To thread a new strip, the operator lifts a sprung drag plate by swinging a small hand lever, which rolls a 4 mm steel ball out of a cup in the plate's underside. Please design the lever; 600 a year.

It lies on a flat floor and turns on a 4 mm shoulder screw, which is the datum. The ball rolls on the same floor, 6.5 mm from the pivot. The cup is straight out to the right, and small dimples for the ball lie 45 degrees to either side of it.

The plate's underside is 3.4 mm above the floor. When it follows a low strip, the gap shrinks to 2.55 mm at a point 4.5 mm left of the pivot. Two M5 screws pass through the gap, 5.5 mm to the right and 16 mm to front and rear; they should end the swing. Floor and plate both end 15 mm to the right of the pivot.

The ball carries about 70 N. Dry indoor air, greasy fingers.

The ball carries the plate's load down to the floor, so the lever only has to push the ball sideways. A flat piece does that. It is laser-cut from 2.5 mm stainless spring sheet and tumbled to take the burr off the edges the fingers touch. It needs no coating.

The thickness is bounded on both sides. The ball is widest 2 mm above the floor, and 2.5 mm of sheet reaches past that, so it pushes squarely. The plate can come down to 2.55 mm, which the sheet just clears. The ball still stands 1.5 mm proud to do the lifting.

Pivot and ball holes are both 4.1 mm, 6.5 mm apart. The handle's end is centred 33 mm from the pivot, outside the plate, where the hand has 33/6.5 = 5 times the ball's leverage.

At 9 mm wide, the lever's edges meet the two screws just beyond 45 degrees, when the ball has reached a dimple. The far end has a 3 mm hole.

The part in OpenSCAD (millimetres):

```openscad
// Release lever.

$fn = 96;

RELEASE_T = 2.5;
RELEASE_L = 33;
RELEASE_W = 9;
BALL_D = 4;
BALL_R = 6.5;

linear_extrude(RELEASE_T)
    difference() {
        hull()
            for (x = [0, RELEASE_L])
                translate([x, 0]) circle(d = RELEASE_W);
        circle(d = 4.1);
        translate([BALL_R, 0]) circle(d = BALL_D + 0.1);
        translate([RELEASE_L, 0]) circle(d = 3);
    }
```
